Power leads leave the top of a servo motor and must turn to a receptacle that faces rearward. This part houses the turn. Datum: the centre of four M3 threads in the motor's top flat, x to the rear, z up.

- Threads at x, y ±21.5. Inside the seal: a 24 mm lead hole at x 6 and an earth lug at x -12.
- Receptacle: axis at z 34.8, back of its flange at x 37.3; 39 mm square, M3 screws on a 30 mm square. Its insert, 22.6 mm across, reaches 12.5 mm inward.
- A separate hood, 39.6 mm wide, closes an access opening. Its joint slopes at 45 degrees, rising to the rear through z 34.3 on the datum axis; M3 screws at y ±17.
- Gaskets at motor and receptacle: 1 mm, squeezed to 0.8. The hood's is 1.5 mm and lies in a recess in the hood, 1.15 mm deep; at its screws the hood meets its seat metal on metal.
- It must earth hood and receptacle to the motor.
- Water jets (IP65), 105 C; 6,000 a year.

Two passages meet here at a right angle, and a die can form both: the upright one is drawn out through the foot, and the mouth by one slide. So it is an A380 die casting. The walls are 3.5 mm at the foot, where the passage is 37 by 38 mm and takes in both lead hole and earth lug. The mouth is 24 by 30 mm and clears the insert.

The slanted seat opens the bend from above, so that the leads' slack can be tucked in. It is 3 mm thick, with bosses beneath for the hood's M3 threads. On each side a cheek stands up past the seat. The cheeks are 40 mm apart, which guides the hood and keeps jets off the sides of its joint. The joint's two ends lie open, and there the hood's gasket alone keeps water out.

At the corners of foot and mouth, lands 0.8 mm high stand round the screws. They stop the gaskets at the right squeeze and, left bare, carry the earth current. The slanted seat must stay bare at the hood's screws too, since the hood takes its earth there.

The part in FreeCAD (millimetres):

```python
"""Elbow. z = 0 is the foot's gasket face, 0.8 mm above the brief's datum on the motor's flat."""

import FreeCAD as App
import Part
from FreeCAD import Vector
from math import radians, sqrt, tan

DRAFT = 1.5
PITCH = {2.5: 0.45, 3: 0.5, 4: 0.7, 5: 0.8, 6: 1, 10: 1.5}
CLEARANCE = {2.5: 2.9, 3: 3.4, 4: 4.5, 5: 5.5, 6: 6.6}
DRILL_POINT = 140
GASKET_GAP = 0.8
ELBOW_RISE = 34
SEAM_RISE = 33.5
SEAM_ANGLE = 45
BASE = 51
BASE_T = 5.5
BASE_R = 4
BASE_PITCH = 43
BASE_BLEND = 0.8
FOOT_CUT = 12
MOUTH_CUT = 12.5
ELBOW_L, ELBOW_W, ELBOW_FACE, ELBOW_FACET, ELBOW_DRAFT = 44, 45, 27, 9, 1
ELBOW_WALL, SEAT_T, WINDOW_L, WINDOW_W, ROOM_DRAFT = 3.5, 3, 35, 28, 2  # the hood's seat and the window in it
HOOD_BOSS = [(-4, 32), (4.5, 23.5, 2), (9.5, 28.5, 2), (10, 42.5)]  # under the seat, for the hood's screws
CHEEK_FROM, CHEEK_TOP = -14.5, 47.5
CHEEK_GAP = 40
NECK_FROM, NECK_BORE, NECK_BORE_H, NECK_BORE_R, MOUTH, MOUTH_TO, MOUTH_THREAD = 16, 24, 30, 8, 39, 36.5, 8
NECK_STEPS = [(NECK_FROM, 30.5, 37), (25.5, 37, 38), (33, 40, MOUTH)]  # neck, screw block, flange: from, width, height
HOOD_L = 61.5
HOOD_H = 22.5
HOOD_LEDGE = 8
HOOD_SCREW_Y = 17
HOOD_THREAD = 7
RECEPTACLE_PITCH = 30


def corners(x, y):
    return [(x, y), (-x, y), (-x, -y), (x, -y)]


BASE_HOLES = corners(BASE_PITCH / 2, BASE_PITCH / 2)
RECEPTACLE_HOLES = corners(RECEPTACLE_PITCH / 2, RECEPTACLE_PITCH / 2)
HOOD_HOLES = [(0, HOOD_SCREW_Y), (0, -HOOD_SCREW_Y)]
SEAM = App.Placement(Vector(0, 0, SEAM_RISE), App.Rotation(Vector(0, 1, 0), -SEAM_ANGLE))
MOUTH_FACE = App.Placement(Vector(MOUTH_TO, 0, ELBOW_RISE),
                           App.Rotation(Vector(0, 1, 0), Vector(0, 0, 1), Vector(1, 0, 0)))


def shift(x, y, z):
    return App.Placement(Vector(x, y, z), App.Rotation())


def placed(shape, placement):
    return shape.transformed(placement.toMatrix())


def outline(points, inset=0):
    """A closed wire through (x, y) or (x, y, corner radius), counterclockwise, drawn in by inset."""
    up = Vector(0, 0, 1)
    bends = []
    for before, at, after in zip(points[-1:] + points[:-1], points, points[1:] + points[:1]):
        a, b, c = [Vector(p[0], p[1], 0) for p in (before, at, after)]
        n1 = (b - a).cross(up).normalize()
        n2 = (c - b).cross(up).normalize()
        miter = (n1 + n2) * (1 / (1 + n1.dot(n2)))
        radius = at[2] if len(at) > 2 else 0
        if radius:
            centre, r = b - miter * radius, radius - inset
            bends.append([centre + n1 * r, centre + (n1 + n2).normalize() * r, centre + n2 * r])
        else:
            bends.append([b - miter * inset])
    edges = []
    for bend, following in zip(bends, bends[1:] + bends[:1]):
        if len(bend) == 3:
            edges.append(Part.Arc(*bend).toShape())
        edges.append(Part.LineSegment(bend[-1], following[0]).toShape())
    return Part.Wire(edges)


def rectangle(length, width, radius=0):
    return [(x, y, radius) for x, y in corners(length / 2, width / 2)]


def drafted(points, height, taper):
    """A prism from z = 0 to height that narrows by the angle taper."""
    end = outline(points, abs(height) * tan(radians(taper)))
    end.translate(Vector(0, 0, height))
    return Part.makeLoft([outline(points), end], True, True)


def across(points):
    """A prism through (x, z), over the elbow's whole width."""
    prism = Part.Face(outline(points)).extrude(Vector(0, 0, 2 * ELBOW_W))
    return prism.translated(Vector(0, 0, -ELBOW_W)).rotated(Vector(0, 0, 0), Vector(1, 0, 0), 90)


def under(plane):
    """A block that fills the space under a plane."""
    return placed(Part.makeBox(300, 300, 150, Vector(-150, -150, -150)), plane)


def point_length(d):
    return d / 2 / tan(radians(DRILL_POINT / 2))


def tap_drill(size):
    return size - PITCH[size]


def drill_depth(size, thread):
    """Depth to the drill's tip under a blind thread."""
    return thread + 2 * PITCH[size] + point_length(tap_drill(size))


def blind_hole(d, depth, pilot, tip):
    """A hole down from z = 0, over its pilot hole and the drill's point."""
    section = [(0, 0), (d / 2, 0), (d / 2, -depth), (pilot / 2, -depth),
               (pilot / 2, point_length(pilot) - tip), (0, -tip), (0, 0)]
    face = Part.Face(Part.makePolygon([Vector(r, 0, z) for r, z in section]))
    return face.revolve(Vector(0, 0, 0), Vector(0, 0, 1), 360)


def tapped_hole(size, thread):
    return blind_hole(size, thread, tap_drill(size), drill_depth(size, thread))


def eight_sides(length, width, face, facet, radius):
    """Corners of a rectangle whose ends narrow to face over the length facet."""
    x, y = length / 2, width / 2
    half = [(x, -face / 2), (x, face / 2), (x - facet, y), (facet - x, y)]
    return [(s * u, s * v, radius) for s in (1, -1) for u, v in half]


def corner_lands(size, radius, cut):
    """Four lands, GASKET_GAP high, in the corners of a square."""
    h = size / 2
    land = Part.Face(outline([(h, h - cut, 0.8), (h, h, radius), (h - cut, h, 0.8)])).extrude(Vector(0, 0, GASKET_GAP))
    return [land.rotated(Vector(0, 0, 0), Vector(0, 0, 1), angle) for angle in (0, 90, 180, 270)]


def elbow_room():
    """The upright passage: it ends under the hood's seat, and opens through a window between the bosses of the hood's screws."""
    height, corner = SEAM_RISE + ELBOW_L / 2, ELBOW_WALL * tan(radians(22.5))
    room = drafted(eight_sides(ELBOW_L - 2 * ELBOW_WALL, ELBOW_W - 2 * ELBOW_WALL, ELBOW_FACE - 2 * corner, ELBOW_FACET - ELBOW_WALL + corner, 3),
                   height, ROOM_DRAFT)
    room = room.common(under(SEAM * shift(0, 0, -SEAT_T)))
    room = room.cut(across(HOOD_BOSS))
    window = drafted(rectangle(WINDOW_L, WINDOW_W, 4), height, ROOM_DRAFT)
    return room.fuse(window).removeSplitter()


def elbow_bore():
    bore = drafted(rectangle(NECK_BORE, NECK_BORE_H, NECK_BORE_R), NECK_FROM - 1 - MOUTH_TO, ROOM_DRAFT)
    return placed(bore, MOUTH_FACE * shift(0, SEAM_RISE - ELBOW_RISE, 0))


def elbow_column():
    """The upright part. Its side walls stand past the seam as cheeks, flush with the hood's ledges and with its upper facets."""
    ledge, top, far = SEAM_RISE + sqrt(2) * HOOD_LEDGE, SEAM_RISE + HOOD_L / sqrt(8), ELBOW_L
    over_cheeks = [(-far, SEAM_RISE - far), (CHEEK_FROM, SEAM_RISE + CHEEK_FROM), (CHEEK_FROM + 0.3, ledge + CHEEK_FROM + 0.3), (CHEEK_TOP - ledge, CHEEK_TOP),
                   (CHEEK_TOP - SEAM_RISE, CHEEK_TOP), (far, SEAM_RISE + far), (-far, SEAM_RISE + far)]
    column = drafted(eight_sides(ELBOW_L, ELBOW_W, ELBOW_FACE, ELBOW_FACET, 2.5), top + 1, ELBOW_DRAFT)
    column = column.cut(across(over_cheeks))
    column = column.cut(placed(drafted(rectangle(2 * HOOD_L, CHEEK_GAP), HOOD_H, -ROOM_DRAFT), SEAM))
    for side in (1, -1):
        facet = App.Placement(Vector(0, side * ELBOW_FACE / 2, top), App.Rotation(Vector(0, 0, 1), Vector(0, side, 1)))
        column = column.common(under(facet))
    return column.removeSplitter()


def elbow_outside():
    underside = ELBOW_RISE - MOUTH / 2
    steps = []
    for start, width, height in NECK_STEPS:
        step = drafted(rectangle(MOUTH_TO + 3 - start, width, 1.2), height + 1, ELBOW_DRAFT)
        steps.append(step.translated(Vector((start + MOUTH_TO + 3) / 2, 0, underside - 1)))
    neck = steps[0].fuse(steps[1:]).removeSplitter()
    neck = neck.common(under(MOUTH_FACE))
    neck = neck.cut(under(App.Placement(Vector(MOUTH_TO, 0, underside), App.Rotation(Vector(0, 1, 0), -DRAFT))))
    neck = neck.common(under(SEAM))
    base = drafted(rectangle(BASE, BASE, BASE_R), BASE_T, DRAFT)
    elbow = neck.fuse(elbow_column()).removeSplitter().fuse(base).removeSplitter()
    elbow = elbow.makeFillet(BASE_BLEND, [e for e in elbow.Edges if all(abs(v.Z - BASE_T) < 0.01 for v in e.Vertexes)])
    foot_lands = [land.translated(Vector(0, 0, -GASKET_GAP)) for land in corner_lands(BASE, BASE_R, FOOT_CUT)]
    mouth_lands = [placed(land, MOUTH_FACE) for land in corner_lands(MOUTH - 1, 2, MOUTH_CUT - 1)]
    return elbow.fuse(foot_lands + mouth_lands).removeSplitter()


def elbow_casting():
    return elbow_outside().cut(elbow_room()).cut(elbow_bore()).removeSplitter()


holes = [Part.makeCylinder(CLEARANCE[3] / 2, 2 * (BASE_T + 1), Vector(x, y, -BASE_T - 1)) for x, y in BASE_HOLES]
holes += [placed(tapped_hole(3, HOOD_THREAD), SEAM * shift(x, y, 0)) for x, y in HOOD_HOLES]
holes += [placed(tapped_hole(3, MOUTH_THREAD), MOUTH_FACE * shift(x, y, GASKET_GAP)) for x, y in RECEPTACLE_HOLES]

result = elbow_casting().cut(holes)
Part.show(result)
```
